- Holds the battery and two steel weights down in the chassis of a robotic mower, and props the middle of the circuit board above them.
- Datum: x from the mower's middle, y from the rear axle (front negative), z from the battery's top.
- Battery and weights are level on top and together cover x = ±88, y = -61.3 to -21.3. They weigh 1.5 kg.
- A foam pad, 172 x 36 x 2 mm, goes between them and this part.
- Four chassis bosses end at z = 1.4, at (±25, -80) and (±14, -13), cored for 3.5 mm tapping screws.
- The board's underside is at z = 31.5, its middle at (0, -28). It is held at x = ±80, and plugs are pressed into it from above.
- The mower is turned over for blade changes, so 15 N then hangs on this part.
- Dry, inside the sealed body. 10,000 a year.

With the mower upside down, the weights pull at x = ±79 while the screws sit no further out than 25 mm. The part is therefore a beam with long free ends, and stiffness decides its shape.

A flat 2.5 mm plate would sag. A 2 mm rim round the edge and one rib along the middle, all 9 mm high, make the 40 mm wide arms about 13 times as stiff for little plastic. Tabs to front and rear reach the four bosses.

The underside lies 1.4 mm above the battery, so the 2 mm pad is squeezed by 0.6 mm and takes up the scatter in height.

A hollow post, 7 mm across at its tip, rises 30.1 mm to the board and carries the push of the plugs. It is cored to keep the wall even. ABS is enough in the dry, and the moulding needs no slides.

The model, in FreeCAD:

```python
"""Battery holder. A ribbed lid over battery and weights, with a post under the main board; its origin is its underside, over the axle."""

import math
import FreeCAD as App
import Part
from FreeCAD import Vector

WALL = 2.5  # moulded wall
PIN_DRAFT = math.tan(math.radians(0.6))
WELL_Z = 37
WELL_FRONT = -68
WELL_TOP = WELL_Z + WALL
BATTERY_SIZE, CRUSH_GAP = (135, 40, 70), 4  # the gap lies behind the wall that faces the blade
BATTERY_Y = WELL_FRONT + WALL + 0.2 + CRUSH_GAP + BATTERY_SIZE[1] / 2
PAD_SIZE = (172, 36)
HOLDER_SCREWS = [(25, -80), (14, -13)]
HOLDER_Z = WELL_TOP + BATTERY_SIZE[2] + 1.4
MAIN_BOARD_Y = -28
MAIN_BOARD_Z = 141


def both(*spots):
    """Each spot, and its twin on the other side."""
    return [(side * x, *rest) for x, *rest in spots for side in (1, -1)]


def plan(corners, z=0, inset=0, least=0.5):
    """The wire through a plan's rounded corners, set in by inset, at height z; no corner's radius falls under least."""
    corners = [*corners, *((-x, y, r) for x, y, r in corners[::-1])]
    points = [Vector(x, y, z) for x, y, _ in corners]
    ways = [(b - a).normalize() for a, b in zip(points, points[1:] + points[:1])]
    arcs = []
    for k, p in enumerate(points):
        u, v = ways[k - 1], ways[k]
        p = p + Vector(-u.y - v.y, u.x + v.x, 0) * (inset / (1 + u.dot(v)))
        turn = math.atan2(u.cross(v).z, u.dot(v))
        reach = max(corners[k][2] - math.copysign(1, turn) * inset, least) * math.tan(abs(turn) / 2)
        middle = p + (v - u).normalize() * (reach * math.tan(abs(turn) / 4))
        arcs.append((p - u * reach, middle, p + v * reach))
    edges = []
    for a, b in zip(arcs, arcs[1:] + arcs[:1]):
        edges += [Part.Arc(*a).toShape(), Part.LineSegment(a[2], b[0]).toShape()]
    return Part.Wire(edges)


def walls(corners, *levels):
    """The solid that rises through a plan at levels (z, inset)."""
    return Part.makeLoft([plan(corners, z, inset) for z, inset in levels], True, True)


def post(d, root, tip):
    """A drafted boss or core pin along Z, d across at its tip."""
    long = abs(tip - root)
    return Part.makeCone(d / 2 + long * PIN_DRAFT, d / 2, long, Vector(0, 0, root), Vector(0, 0, tip - root))


(front_x, front_y), (rear_x, rear_y) = HOLDER_SCREWS
end, front, rear = PAD_SIZE[0] / 2 + 1, BATTERY_Y - BATTERY_SIZE[1] / 2, BATTERY_Y + BATTERY_SIZE[1] / 2
outline = [(front_x + 6, front_y - 7, 5), (front_x + 16, front, 5), (end, front, 4), (end, rear, 4), (rear_x + 14, rear, 5), (rear_x + 6, rear_y + 7, 5)]

holder = walls(outline, (0, 0), (9, 0.2))
holder = holder.cut(walls(outline, (WALL, 2), (10, 1.85)))
rib = walls([(end - 1, BATTERY_Y - 0.9, 0), (end - 1, BATTERY_Y + 0.9, 0)], (1, 0), (9, 0.15))
holder = holder.fuse(rib).removeSplitter()

board = Vector(0, MAIN_BOARD_Y, 0)
holder = holder.fuse(post(7, 1, MAIN_BOARD_Z - HOLDER_Z).translated(board)).removeSplitter()
holder = holder.cut(post(3.6, MAIN_BOARD_Z - HOLDER_Z, WALL).translated(board))
for x, y in both(*HOLDER_SCREWS):
    holder = holder.cut(Part.makeCylinder(1.9, 10, Vector(x, y, -5)))

result = holder.removeSplitter()
Part.show(result)
```
